- Carries the output's position back through a robot joint to the encoder board, and leaves a way for wires.
- Datum: z = 0 at the joint's output face, z running back.
- Front: an output hub with an 11 mm bore, z = 6 to 20. On it lies the gear's boss, also bored 11, its inner face at z = 23.6.
- Six M5 screws on a 20 mm circle clamp boss to hub from behind, through this part. They pull 11.6 kN each; their heads are 8.5 mm across. The gear's cup is 41.5 mm wide inside.
- Around it, from z = 41 to 91, a motor shaft with a 12 mm bore turns at 3,000 rpm. Its seal runs on an 11 mm surface at z = 37 to 41.
- Inside it, a still 7.94 mm tube.
- Rear: a magnet ring with an 11.05 mm bore, 2 mm thick, its back face at z = 93.2.
- It turns at 30 rpm at most, in grease. 2,400 a year.

Between a still tube of 7.94 mm and a shaft bore of 12 there is room for one thin wall. A 10.97 mm outside and a 9 mm bore leave about 0.5 mm of air on each side and a wall of 1 mm.

The front end passes through the gear's boss and 2.5 mm into the hub, so it centres the gear. Behind the boss a flange 33 mm across and 3 mm thick serves as washer for the six screws. Each head presses on π/4 × (8.5² − 5.5²) = 33 mm², which makes 350 MPa. That would crush 6061, so the piece is turned from 7075-T6. The heads clear the tube by 0.25 mm, with the hard layer described below.

The tube ends at z = 93.2, flush with the magnet ring bonded on it.

The seal's lip rubs at π × 0.011 × 50 = 1.7 m/s on the tube. Bare 7075-T6 is too soft for that: it has about 150 HB, and a lip seal wants a track of about 45 HRC, or 420 HB. The lip would wear a groove and let grease into the motor shaft. So the tube behind the flange is hard-anodised 0.03 mm thick, with flange and front end masked, and then polished to Ra 0.4 from z = 36 to 42. Such a layer has some 400 to 500 HV, or 41 to 49 HRC. Half of the layer grows outward, so the tube comes to 11.00 mm and still enters the magnet ring. Wear on the track is to be tested. The model shows the tube as turned, at 10.97 mm.

The model, in CadQuery:

```python
"""Large cable tube."""

import cadquery as cq

FIT = 0.03  # play of a pilot, off the shaft
CLEARANCES = {2.5: 2.9, 3: 3.4, 4: 4.5, 5: 5.5, 6: 6.6}
HUB_BACK = 20
TUBE_D, TUBE_BORE, TUBE_FLANGE, TUBE_PILOT = 11, 9, 3, 2.5
BALL_W = 5
BRAKE_DEPTH = 6.7
SHEET = 1.9
POST_H = 5
MAGNET_GAP = 1.3
BOSS_TURN = 60  # degrees to the first of the flexspline's screws

gear_width = 6.5
cup = 21.4  # flexspline's boss face to the circular spline
boss_t, boss_thread, boss_circle = 3.6, 5, 20  # flexspline's boss: thickness, thread, circle of screws
wall = 5.5  # between gear and motor
stack, end_winding = 15, 4.5
bearing = 2  # from the stator's stack to the rear bearing

spline_z = HUB_BACK + cup
wall_z = spline_z + gear_width
stack_z = wall_z + wall + 1 + end_winding
rear_bearing_z = stack_z + stack + bearing
retainer_z = rear_bearing_z + BALL_W
screen_z = retainer_z + BRAKE_DEPTH
board_z = screen_z + SHEET + POST_H

# As turned. Behind the flange the tube is then hard-anodised 0.03 thick, to 11.00 across,
# and polished to Ra 0.4 under the seal's lip, z = 36 to 42.
r, face, end = (TUBE_D - FIT) / 2, HUB_BACK + boss_t, board_z - MAGNET_GAP
rim = boss_circle / 2 + CLEARANCES[boss_thread] / 2 + 0.75 * boss_thread

profile = [
    (TUBE_BORE / 2, HUB_BACK - TUBE_PILOT),
    (r, HUB_BACK - TUBE_PILOT),
    (r, face),
    (rim, face),
    (rim, face + TUBE_FLANGE),
    (r, face + TUBE_FLANGE),
    (r, end),
    (TUBE_BORE / 2, end),
]

piece = (
    cq.Workplane("XZ")
    .polyline(profile)
    .close()
    .revolve(360, (0, 0, 0), (0, 1, 0))
)
piece = piece.edges(cq.selectors.RadiusNthSelector(-1)).chamfer(0.3)
piece = piece.faces("<Z").edges("%CIRCLE").chamfer(0.3)
piece = piece.faces(">Z").edges(cq.selectors.RadiusNthSelector(-1)).chamfer(0.3)

# flexspline screws
screws = (
    cq.Workplane("XY", origin=(0, 0, face - 0.3))
    .polarArray(boss_circle / 2, BOSS_TURN, 360, 6)
    .circle(CLEARANCES[boss_thread] / 2)
    .extrude(TUBE_FLANGE + 0.6)
)

result = piece.cut(screws)
```
